Each end of a servo motor's stator needs a piece that keeps the copper off the steel and holds the coils in shape, 40,000 a year, the same at both ends. The steel stack is 75 mm outside and 42 mm in the bore, with twelve teeth 5.8 mm wide, slots that reach out to 33 mm from the axis beside the teeth and 34.2 mm midway between them, and three 2 mm holes at 34.5 mm radius, 120° apart on tooth centres. A polyester liner 0.25 mm thick covers the walls of each slot and stands 1 mm out of the stack at both ends. A needle winds 50 turns of 0.65 mm wire on each tooth, from 22.8 to 32.6 mm radius; the turns build up 2.0 mm at the inner end and 4.6 mm at the outer. At one end, 24 pins of 1 mm, knurled where they sit in the plastic, stand at 34.5 mm radius, 5° either side of each tooth's middle, and a ring-shaped board, 72 mm outside and 44 mm inside, lies 8.6 mm above the steel. The winding reaches about 140 °C at 200 V.

It has to insulate, stay stiff under the wire's pull and resist fire, so I mould it in glass-filled PBT of grade V0. The face on the steel is flat and serves as the parting.

A floor of 1.2 mm follows the teeth. On it the coil reaches 5.8 mm above the steel at its outer end and 3.2 mm at its inner end. An outer wall 6.2 mm high and inner lips 5 mm high therefore hold every turn. The outer wall is 3 mm thick behind each tooth, enough for the pins' holes with about 0.8 mm of plastic on both sides. The holes are 3 mm deep and 0.01 mm tight on a plain pin. A moulded hole varies by more than that, so it is the knurl that holds.

Six small pillars of 2.4 mm bring the board to its 8.6 mm. Three tapered pegs, 1.85 mm at the root, drop into the stack's holes and keep the piece from turning while the needle works. The bore is 42.6 mm, so no plastic stands in the rotor's way.

The floor's two long edges on each tooth have a radius of 0.5 mm, from the inner lip to the outer wall. The needle pulls the first layer of each coil tight over them, and square edges can cut the enamel and short the turns. The rounding begins 0.7 mm above the steel, so the liner, which stands 1 mm out, still covers the joint between plastic and steel.

The model, in CadQuery:

```python
"""Insulator."""

import cadquery as cq
from math import cos, radians, sin, sqrt, tan

STATOR_BORE = 42
TEETH = 12
TOOTH_W, YOKE_AT, SHOE_ROOT, SHOE_TIP, SLOT_GAP, SLOT_R = 5.8, 33, 22.5, 21.6, 2.4, 0.4
PEG_R = 34.5
PEG_D = 1.85
PEG_H = 2.5
PEGS = 3
FORMER_OD, FORMER_BORE, FORMER_FLOOR, FORMER_H, LIP_H = 72, 42.6, 1.2, 6.2, 5
EDGE_R = 0.5  # on the floor's long edges, so that they don't cut the wire's enamel
STANDOFF_D, STANDOFF_H, STANDOFFS = 2.2, 2.4, 6
PIN_R = 34.5
PIN_ANGLE = 5
PIN_D = 1
PIN_DEPTH = 3
PIN_FIT = 0.01


def polar(radius, angle):
    return radius * cos(radians(angle)), radius * sin(radians(angle))


def lean(height, angle):
    return height * tan(radians(angle))


HALF_PITCH = 180 / TEETH
GAP_END = (SHOE_TIP - SLOT_GAP / 2 * sin(radians(HALF_PITCH))) / cos(radians(HALF_PITCH))


def beside_tooth(x, y):
    """A point given along and across a tooth, seen from the middle of the next slot."""
    c, s = polar(1, HALF_PITCH)
    return x * c + y * s, y * c - x * s


def mirrored(points):
    return [(x, -y) for x, y in reversed(points)]


def slot_corners():
    """One slot, about +x, from inside the bore round to inside the bore."""
    side = [
        (STATOR_BORE / 2 - 1, -SLOT_GAP / 2),
        (GAP_END, -SLOT_GAP / 2),
        beside_tooth(SHOE_ROOT, TOOTH_W / 2),
        beside_tooth(YOKE_AT, TOOTH_W / 2),
    ]
    return [*side, (YOKE_AT / cos(radians(HALF_PITCH)), 0), *mirrored(side)]


def lip_corners():
    """One lip, on a tooth along +x, from the bore round to the bore."""
    at_bore = sqrt((FORMER_BORE / 2) ** 2 - (SLOT_GAP / 2) ** 2)
    side = [
        beside_tooth(at_bore, SLOT_GAP / 2),
        beside_tooth(GAP_END, SLOT_GAP / 2),
        (SHOE_ROOT, -TOOTH_W / 2),
    ]
    return [*side, *mirrored(side)]


def around(body, start=0):
    """Copies of a body, one per tooth."""
    shape = body.val()
    return (
        cq.Workplane("XY")
        .polarArray(0, start, 360, TEETH)
        .eachpoint(lambda loc: shape.moved(loc), useLocalCoordinates=True)
    )


PIN_ANGLES = [360 / TEETH * k + side * PIN_ANGLE for k in range(TEETH) for side in (-1, 1)]

slot = (
    cq.Workplane("XY")
    .polyline(slot_corners())
    .close()
    .extrude(FORMER_FLOOR)
    .edges("|Z")
    .filter(lambda e: e.Center().x > YOKE_AT - 1)
    .fillet(SLOT_R)
)
floor = (
    cq.Workplane("XY")
    .circle(FORMER_OD / 2)
    .circle(FORMER_BORE / 2)
    .extrude(FORMER_FLOOR)
    .cut(around(slot, HALF_PITCH))
)

# outer wall and inner lips that keep the coils on the teeth
on_floor = cq.Workplane("XY", origin=(0, 0, FORMER_FLOOR))
across_corners = 2 / cos(radians(HALF_PITCH))
winding_space = (
    on_floor.polygon(TEETH, YOKE_AT * across_corners)
    .workplane(offset=FORMER_H - FORMER_FLOOR)
    .polygon(TEETH, (YOKE_AT + lean(FORMER_H - FORMER_FLOOR, 1)) * across_corners)
    .loft(combine=False)
    .rotate((0, 0, 0), (0, 0, 1), HALF_PITCH)
)
wall = (
    cq.Workplane("XY", origin=(0, 0, FORMER_FLOOR))
    .circle(FORMER_OD / 2)
    .extrude(FORMER_H - FORMER_FLOOR, taper=1)
    .cut(winding_space)
)
corners = lip_corners()
lip = (
    cq.Workplane("XY", origin=(0, 0, FORMER_FLOOR))
    .polyline(corners)
    .threePointArc((FORMER_BORE / 2, 0), corners[0])
    .close()
    .extrude(LIP_H - FORMER_FLOOR, taper=1)
)

# what the radius takes off the floor's two long edges, on a tooth along +x
side = TOOTH_W / 2
rounding = (
    cq.Workplane("YZ", origin=(SHOE_ROOT, 0, 0))
    .pushPoints([(-side, FORMER_FLOOR), (side, FORMER_FLOOR)])
    .rect(2 * EDGE_R, 2 * EDGE_R)
    .extrude(YOKE_AT - SHOE_ROOT)
    .cut(
        cq.Workplane("YZ", origin=(SHOE_ROOT, 0, 0))
        .pushPoints([(EDGE_R - side, FORMER_FLOOR - EDGE_R), (side - EDGE_R, FORMER_FLOOR - EDGE_R)])
        .circle(EDGE_R)
        .extrude(YOKE_AT - SHOE_ROOT)
    )
)

# pegs into the stack, rests for the board, holes for the coil pins
peg = cq.Solid.makeCone(PEG_D / 2, PEG_D / 2 - 0.05, PEG_H, dir=cq.Vector(0, 0, -1))
pegs = (
    cq.Workplane("XY")
    .polarArray(PEG_R, 0, 360, PEGS)
    .eachpoint(lambda loc: peg.moved(loc), useLocalCoordinates=True)
)
standoff = cq.Solid.makeCone(STANDOFF_D / 2, STANDOFF_D / 2 - 0.05, STANDOFF_H)
standoffs = (
    cq.Workplane("XY", origin=(0, 0, FORMER_H))
    .polarArray(PIN_R, 0, 360, STANDOFFS)
    .eachpoint(lambda loc: standoff.moved(loc), useLocalCoordinates=True)
)
pin_holes = (
    cq.Workplane("XY", origin=(0, 0, FORMER_H))
    .pushPoints([polar(PIN_R, a) for a in PIN_ANGLES])
    .circle((PIN_D - PIN_FIT) / 2)
    .extrude(-PIN_DEPTH)
)

result = (
    floor.union(wall)
    .union(around(lip))
    .cut(around(rounding))
    .union(pegs)
    .union(standoffs)
    .cut(pin_holes)
)
```
